People step on the front of a cart's base, where the cover is only a 3 mm plastic skin with a loose step plate of 148 × 68 mm let into it. Your part fills the space below and passes the foot's load, 1,000 N, into the steel chassis. It also holds the cover down.

Datum: the top of the chassis plate, under the step plate's centre. The chassis is flat and 20 mm thick. The underside of cover and step plate slopes: it is about 50 mm up at 47 mm ahead of the datum, and about 79 mm up at 47 mm behind it, nearly level from side to side. The skin round the step opening, 150 × 70 mm, needs support too.

4.8 mm tapping screws, 32 mm long, come up through the chassis 78 mm to each side. Indoors, dry. We build 300 carts a year.

The top must follow a curved skin and the bottom a flat plate. Printing gives that shape without a tool, and the flat foot is a natural bed for it. PETG is tough enough, and a sparse fill will do: 1,000 N over the step plate's 148 × 68 mm is only 0.1 MPa.

The block is 174 × 94 mm with 9 mm corners. It bears the whole step plate and also a 12 mm rim of skin round the opening, which is bonded to it. The top lies 0.1 mm below the skin, to leave room for adhesive.

The two screw holes are 4.1 mm wide for the 4.8 mm threads. They are 14 mm deep with a pointed end. The screws use 20 of their 32 mm in the chassis, so 12 mm bite and the tips do not touch bottom.

CAD program (CadQuery, mm):

```python
"""Front block, drawn where it stands in the cart: z = 0 is the floor, ahead is -y, and the brief's datum lies at (0, -315, 107)."""

import math
import cadquery as cq

AROUND, BETWEEN = 48, 4  # points round a section, sections from row to row
PLINTH_ROWS = (
    (-402, 78, 308, 78, 0, 305, 0, 7), (-399, 112, 304, 150, 0, 302, 0, 7), (-391, 140, 296, 205, 0, 295, 0, 6.5),
    (-364, 160, 270, 238, 0, 270, 10, 5), (-290, 182, 208, 258, 0, 208, 20, 3.6), (-185, 216, 138, 278, 0, 146, 20, 2.8),
    (-105, 270, 107, 303, 0, 114, 22, 2.4), (-74, 330, 98, 330, 0, 104, 22, 2.3))
SHELL_T = 3
STEP_PLATE = (150, 70)
STEP_Y = -315
CHASSIS_T = 20
CASTOR_H = 87


def sections(rows):
    """Points round each section; between the rows the sizes are eased, and never overshoot."""
    rates = [[v - u for u, v in zip(a, b)] for a, b in zip(rows, rows[1:])]
    slopes = [rates[0], *([2 * p * q / (p + q) if p * q > 0 else 0 for p, q in zip(a, b)] for a, b in zip(rates, rates[1:])), rates[-1]]
    eased = [[a + (b - a) * t * t * (3 - 2 * t) + (p * (1 - t) - q * t) * t * (1 - t) for a, b, p, q in zip(rows[k], rows[k + 1], slopes[k], slopes[k + 1])]
             for k in range(len(rates)) for t in (i / BETWEEN for i in range(BETWEEN))] + [rows[-1]]
    grid = []
    for y0, z0, y1, z1, x, half, shift, full in eased:
        middle = cq.Vector(x, (y0 + y1) / 2, (z0 + z1) / 2)
        inward = cq.Vector(0, (y0 - y1) / 2, (z0 - z1) / 2)
        grid.append([])
        for k in range(AROUND):
            c, s = math.cos(k * math.tau / AROUND), math.sin(k * math.tau / AROUND)
            r = (abs(c) ** full + abs(s) ** full) ** (-1 / full)
            grid[-1].append(middle + inward * (r * c - shift / inward.Length * (1 - (r * c) ** 2)) + cq.Vector(half * r * s, 0, 0))
    return grid


def outward(grid, i, k):
    row = grid[i]
    along = grid[min(i + 1, len(grid) - 1)][k] - grid[max(i - 1, 0)][k]
    normal = (row[(k + 1) % len(row)] - row[k - 1]).cross(along).normalized()
    return normal if normal.dot(row[k] - row[k - len(row) // 2]) > 0 else normal * -1


def flowing(rows, wall=0):
    """A smooth body lofted through the rows; with a wall, the room inside it. Both end in the planes of the first and last row."""
    grid = sections(rows)
    ways = [[outward(grid, i, k) for k in range(AROUND)] for i in range(len(grid))]
    for end, inward in ((0, 1), (-1, -1)):
        axis = (grid[end][0] - grid[end][AROUND // 2]).cross(cq.Vector(1, 0, 0)).normalized()
        for k, way in enumerate(ways[end]):
            flat = way - axis * way.dot(axis)
            for i in range(2 * BETWEEN):
                ways[end + inward * i][k] += (flat * (1 / max(flat.dot(flat), 0.3)) - way) * (1 - i / (2 * BETWEEN)) ** 2
    points = [[p - way * wall for p, way in zip(*pair)] for pair in zip(grid, ways)]
    side = cq.Face.makeSplineApprox([row + row[:1] for row in points], tol=0.03, minDeg=3, maxDeg=3)
    ends = [cq.Face.makeFromWires(cq.Wire.assembleEdges([e]))
            for e in side.Edges() if (e.startPoint() - e.endPoint()).Length < 1e-5]
    return cq.Solid.makeSolid(cq.Shell.makeShell([side, *ends])).fix()


CHASSIS_TOP = CASTOR_H + CHASSIS_T
FRONT_BLOCK = (STEP_Y, STEP_PLATE[0] + 24, STEP_PLATE[1] + 24)
BLOCK_R = 9


def make_block(y, length, width):
    """Bonded under the cover (the plinth) and screwed to the chassis; it bears the whole step plate"""
    block = (
        cq.Workplane("XY", origin=(0, y, CHASSIS_TOP))
        .rect(length, width)
        .extrude(200)
        .edges("|Z")
        .fillet(BLOCK_R)
        .intersect(cq.Workplane(obj=flowing(PLINTH_ROWS, SHELL_T + 0.1)))
    )
    screw_hole = (
        cq.Workplane("XZ")
        .polyline([(0, 0), (4.1 / 2, 0), (4.1 / 2, 14), (0, 17)])
        .close()
        .revolve(360, (0, 0), (0, 1))
    )
    for side in (-1, 1):
        block = block.cut(screw_hole.translate((side * (length / 2 - BLOCK_R), y, CHASSIS_TOP)))
    return block


result = make_block(*FRONT_BLOCK)
```
